A toy robot's thigh is a closed shell in two halves, and this half carries its pivots. Take the upper pivot as datum, with x toward the lower pivot at 28.6 mm; the hip pin, 4.8 mm across, lies at x 14.5, y −14.5 mm. Two links, each 2 mm thick and 4.6 mm wide, with a 7.4 mm eye and a 4.4 mm bore, turn on the pivots, centred on the parting plane. The upper one swings between −130° and −84°, the lower between −94° and 0°. The opposite half has sockets of 4.3 mm, from 1.15 to 2.35 mm beyond the plane, and 2.2 × 8 mm tapping screws come through it from seats 4.4 mm (upper) and 3.6 mm (lower) beyond the plane. On this side a frame's face lies 9.2 mm from the plane and ends about 4 mm beyond the hip pin; round the pin, the frame's post comes to 3.15 mm from the plane. A stalled drive pulls 18 N on the upper pivot. Children handle and drop it; 200,000 a year.

Because the links have closed eyes, the pins must belong to one half and enter the other. This half therefore has two 4.2 mm pins that cross the 2.3 mm gap and reach 1.2 mm into the sockets, so each is held at both ends. Chamfered tips find the sockets, and a 1.75 mm pilot hole in each takes the screw.

It is moulded in ABS, which is tough when dropped and takes tapping screws. The skin is about 1.3 mm thick and full in shape, which makes it stiff without ribs. Slots in the parting face let the links out, from −200° to −83° and from −96° to 3°, with 0.4 mm beside the link.

The hip hub is 8.6 mm across and stands 3 mm from the plane, 0.15 mm short of the frame's post, with a 5 mm bore for 0.2 mm of play. The highest point is the lower boss at 9.0 mm. Its height alone would not keep it off the frame: over the 6 mm hub of both halves, the play lets the boss tilt by 0.2 / 6 × 20.2 = 0.7 mm. But it swings 20.2 mm from the hip pin, well beyond the frame's edge. A panel raised by 0.45 mm and two short slots mark the outside.

The model, in CadQuery:

```python
"""Thigh cap 1."""

import math
import cadquery as cq

DRAFT = 0.6
LIMB_WALL = 1.3
PLAY, END_PLAY = 0.2, 0.15  # on the diameter of a pivot; at each end of a stack
LEAD_IN = 0.3
PILOT = 1.75
TUBE_D = 7.0
SPIGOT = 1.2
HIP_TO_TOP, HIP_TO_LOW, THIGH = 20.5, 20.2, 28.6
LINK_T = 2
LINK_W = 4.6
PIN_D = 4.2
EYE_D = 7.4
HIP_PIN_D, HUB_D, HUB_HALF = 4.8, 8.6, 3
SLOT_HALF = LINK_T / 2 + END_PLAY
THIGH_ROWS = [(-6.8, 0.4, 2.2, 0.8, 2.2), (-6.5, -0.9, 3.6, 2.3, 2.2), (-5.5, -3.1, 5.9, 4.2, 2.3), (-3.5, -5.1, 8.1, 5.8, 2.5), (0, -6.5, 10.3, 6.9, 2.7),
              (5, -5.6, 12.2, 7.4, 2.8), (10, -3.4, 13.1, 7.7, 2.9), (15, -2.7, 13.2, 7.9, 2.9), (20, -4.2, 12.4, 8.1, 2.9), (25, -7.0, 10.7, 8.2, 2.9),
              (29, -7.9, 8.7, 8.1, 2.8), (32.5, -6.9, 6.6, 7.3, 2.7), (35, -4.7, 4.4, 5.5, 2.5), (36.2, -2.5, 2.2, 3.2, 2.3), (36.6, -1.1, 0.8, 1.1, 2.2)]
THIGH_ROOM = [(-5.5, 0.4, 2.2, 0.8, 2.2), (-5.1, -1.0, 3.7, 2.2, 2.2), (-3.8, -3.1, 6.1, 4.0, 2.4), (0, -5.2, 8.8, 5.6, 2.7), (5, -4.2, 10.8, 6.1, 2.8),
              (10, -2.0, 11.8, 6.4, 2.9), (15, -1.4, 11.9, 6.6, 2.9), (20, -2.8, 11.1, 6.8, 2.9), (25, -5.6, 9.3, 6.9, 2.9), (29, -6.6, 7.2, 6.7, 2.8),
              (32.5, -5.3, 4.9, 5.6, 2.6), (34.7, -2.7, 2.4, 3.1, 2.3), (35.3, -1.1, 0.8, 1.1, 2.2)]
TOP_BOSS = (6.4, 7.9)
LOW_BOSS = (6.8, 9.0)
BOSS_RIM = 0.4
HUB_FLARE = 1.5
SHIELD_FROM, SHIELD_HALF, SHIELD_RISE = 10.8, 5.2, 0.45
VENTS, VENT_L, VENT_W, VENT_ANGLE, VENT_FLOOR = [(15.1, 3.4), (18.3, 2.9)], 4.4, 1.7, 42, 6.7
TOP_SWING = (-200, -83)
LOW_SWING = (-96, 3)


def section(x, y0, y1, z1, n, slope=0.0, mid=0.0):
    """Half an outline across X: y0 to y1 wide at height mid, up to z1 high, n 2 for an ellipse and more for fuller. It leans in by slope, the draft."""
    y, half, high = (y0 + y1) / 2, (y1 - y0) / 2, z1 - mid
    lean = min(slope * high, 0.6 * half)
    fine = []
    for k in range(401):
        t = k * math.pi / 400
        rise = math.sin(t) ** (2 / n) if 0 < k < 400 else 0
        across = math.copysign(abs(math.cos(t)) ** (2 / n), math.cos(t))
        fine.append(cq.Vector(x, y + (half - lean * rise) * across, mid + high * rise))
    run = [0.0]
    for a, b in zip(fine, fine[1:]):
        run.append(run[-1] + (b - a).Length)
    points = [fine[0]]
    for k in range(1, 12):
        s = run[-1] * k / 12
        i = max(j for j, r in enumerate(run) if r <= s)
        points.append(fine[i] + (fine[i + 1] - fine[i]) * ((s - run[i]) / (run[i + 1] - run[i])))
    points.append(fine[-1])
    ways = [cq.Vector(0, -lean, way * high).normalized() * (run[-1] / 12) for way in (1, -1)]
    arch = cq.Edge.makeSpline(points, tangents=ways, parameters=list(range(13)), scale=False)
    base = cq.Edge.makeLine(cq.Vector(x, y0, mid), cq.Vector(x, y1, mid))
    return cq.Wire.assembleEdges([arch, base])


def even(rows, count):
    """Rows at even steps, on curves that pass through the given ones and never overshoot them."""
    steps = [math.hypot(b[0] - a[0], max(abs(v - u) for u, v in zip(a[1:4], b[1:4]))) for a, b in zip(rows, rows[1:])]
    rates = [[(v - u) / h for u, v in zip(a, b)] for a, b, h in zip(rows, rows[1:], steps)]
    slopes = [rates[0], *([2 * p * q / (p + q) if p * q > 0 else 0 for p, q in zip(a, b)] for a, b in zip(rates, rates[1:])), rates[-1]]
    out = []
    for i in range(count):
        s, k = i * sum(steps) / (count - 1), 0
        while k < len(steps) - 1 and s > steps[k]:
            s, k = s - steps[k], k + 1
        t, h = s / steps[k], steps[k]
        out.append([(1 + 2 * t) * (1 - t) ** 2 * a + t * (1 - t) ** 2 * h * p + t * t * (3 - 2 * t) * b + t * t * (t - 1) * h * q
                    for a, b, p, q in zip(rows[k], rows[k + 1], slopes[k], slopes[k + 1])])
    return out


def body(rows, past=0.0, count=20):
    """Half of a smooth body along X, through rows of (x, y0, y1, z1, n). It reaches past the parting plane by past."""
    rows = even(rows, count)
    near = [(rows[max(k - 1, 0)], rows[min(k + 1, len(rows) - 1)]) for k in range(len(rows))]
    steep = [min(math.hypot(1, max(abs(b[1] - a[1]), abs(b[2] - a[2])) / (b[0] - a[0])), 4) for a, b in near]
    wires = [section(*r, math.tan(math.radians(1.5)) * s, -past) for r, s in zip(rows, steep)]
    return cq.Workplane(obj=cq.Solid.makeLoft(wires))


def limb(rows, grow=0.0, past=0.0):
    """The skin of a half thigh, or the room in it."""
    middle, length = (rows[0][0] + rows[-1][0]) / 2, rows[-1][0] - rows[0][0]
    rows = [(x + 2 * grow * (x - middle) / length, y0 - grow, y1 + grow, w + grow, n) for x, y0, y1, w, n in rows]
    return body(rows, past, count=24)


def boss(point, d, z0, z1, draft=DRAFT):
    """A round boss: d across at z0, and narrowing toward z1."""
    height = abs(z1 - z0)
    foot, way = cq.Vector(*point, z0), cq.Vector(0, 0, math.copysign(1, z1 - z0))
    if draft:
        tip = d - 2 * height * math.tan(math.radians(draft))
        return cq.Workplane(obj=cq.Solid.makeCone(d / 2, tip / 2, height, foot, way))
    return cq.Workplane(obj=cq.Solid.makeCylinder(d / 2, height, foot, way))


def spigot(point, d, root, tip, draft=0.0, size=LEAD_IN):
    """A pin with a chamfered tip."""
    neck = tip - math.copysign(size, tip - root)
    neck_d = d - 2 * abs(neck - root) * math.tan(math.radians(draft))
    return boss(point, d, root, neck, draft).union(boss(point, neck_d, neck, tip, 45))


def swing_slot(pin, angles, reach=13):
    """The slot in a half shell through which a link leaves its pin."""
    turns = [math.radians(angles[0] + (angles[1] - angles[0]) * k / 6) for k in range(7)]
    ways = [complex(math.cos(t), math.sin(t)) for t in turns]
    first, last, edge = ways[0], ways[-1], LINK_W / 2 + 0.4
    corners = [-1j * first * edge, first * (reach - 1j * edge), *[way * reach for way in ways[1:-1]], last * (reach + 1j * edge), 1j * last * edge]
    plane = cq.Workplane("XY", origin=(*pin, -1))
    sweep = plane.polyline([(c.real, c.imag) for c in corners]).close().extrude(1 + SLOT_HALF)
    return sweep.union(plane.circle(EYE_D / 2 + 0.35).extrude(1 + SLOT_HALF))


THIGH_PINS = [(0, 0), (THIGH, 0)]
along = (HIP_TO_TOP**2 - HIP_TO_LOW**2 + THIGH**2) / (2 * THIGH)
THIGH_HIP = (along, -math.sqrt(HIP_TO_TOP**2 - along**2))


def pivot_boss(pin, d, face):
    """It passes through the wall, and is drafted both ways from there."""
    outer = spigot(pin, d + 0.15, face - 2.2, face, 1, size=BOSS_RIM)
    return outer.union(boss(pin, d + 0.15, face - 2.2, SLOT_HALF, 1))


def thigh_shell():
    shield = (
        cq.Workplane("XZ", origin=(0, -2, 0))
        .moveTo(SHIELD_FROM + 7.5, SHIELD_HALF)
        .ellipseArc(7.5, SHIELD_HALF, 90, 270)
        .hLine(22)
        .vLine(2 * SHIELD_HALF)
        .close()
        .extrude(-18)
    )
    kept = cq.Workplane(cq.Plane(origin=(THIGH, -1, 0), xDir=(1, -0.25, 0), normal=(0.25, 1, 0))).rect(100, 100).extrude(50)
    shield = shield.intersect(kept).intersect(limb(THIGH_ROWS, SHIELD_RISE))

    vent_x, vent_y = ((a + b) / 2 for a, b in zip(*VENTS))
    vent_pad = (
        cq.Workplane(cq.Plane(origin=(vent_x, vent_y, VENT_FLOOR + 0.2), xDir=(1, 0, 0), normal=(0, 0, -1)))
        .rect(8.4, 5)
        .extrude(1.2, taper=15)
    )
    room = limb(THIGH_ROOM, past=0.3).cut(vent_pad)

    x, y = THIGH_HIP
    half = HUB_D / 2
    hub = (
        cq.Workplane("XY")
        .moveTo(x - half, y)
        .threePointArc((x, y - half), (x + half, y))
        .lineTo(x + half + HUB_FLARE, 0)
        .lineTo(x - half - HUB_FLARE, 0)
        .close()
        .extrude(HUB_HALF)
    )

    shell = (
        limb(THIGH_ROWS)
        .union(shield)
        .union(hub)
        .union(boss(THIGH_PINS[1], LOW_BOSS[0] + 2.5, LOW_BOSS[1] - 2.7, LOW_BOSS[1], 25))
        .cut(room)
        .union(pivot_boss(THIGH_PINS[0], *TOP_BOSS))
        .union(boss(THIGH_PINS[1], TUBE_D - 0.2, LOW_BOSS[1] - 1, SLOT_HALF))
        .cut(swing_slot(THIGH_PINS[0], TOP_SWING))
        .cut(swing_slot(THIGH_PINS[1], LOW_SWING))
    )

    # The hip pin's hole, with a chamfered mouth
    hip_d = HIP_PIN_D + PLAY
    shell = shell.cut(boss(THIGH_HIP, hip_d, HUB_HALF, 0, 0))
    shell = shell.cut(boss(THIGH_HIP, hip_d + 2 * LEAD_IN, HUB_HALF, HUB_HALF - LEAD_IN - 0.1, 45))

    vent = (
        cq.Workplane("XY")
        .box(VENT_L, VENT_W, 2, centered=(True, True, False))
        .edges("|Z")
        .fillet(0.3)
        .rotate((0, 0, 0), (0, 0, 1), VENT_ANGLE)
    )
    for x, y in VENTS:
        shell = shell.cut(vent.translate((x, y, VENT_FLOOR)))
    return shell


result = thigh_shell()

# The cap carries the pins, with pilot holes for the screws
for pin, face in zip(THIGH_PINS, (TOP_BOSS[1], LOW_BOSS[1])):
    result = result.union(spigot(pin, PIN_D, SLOT_HALF, -SLOT_HALF - SPIGOT))
    result = result.cut(boss(pin, PILOT, -SLOT_HALF - SPIGOT, face - LIMB_WALL))
```
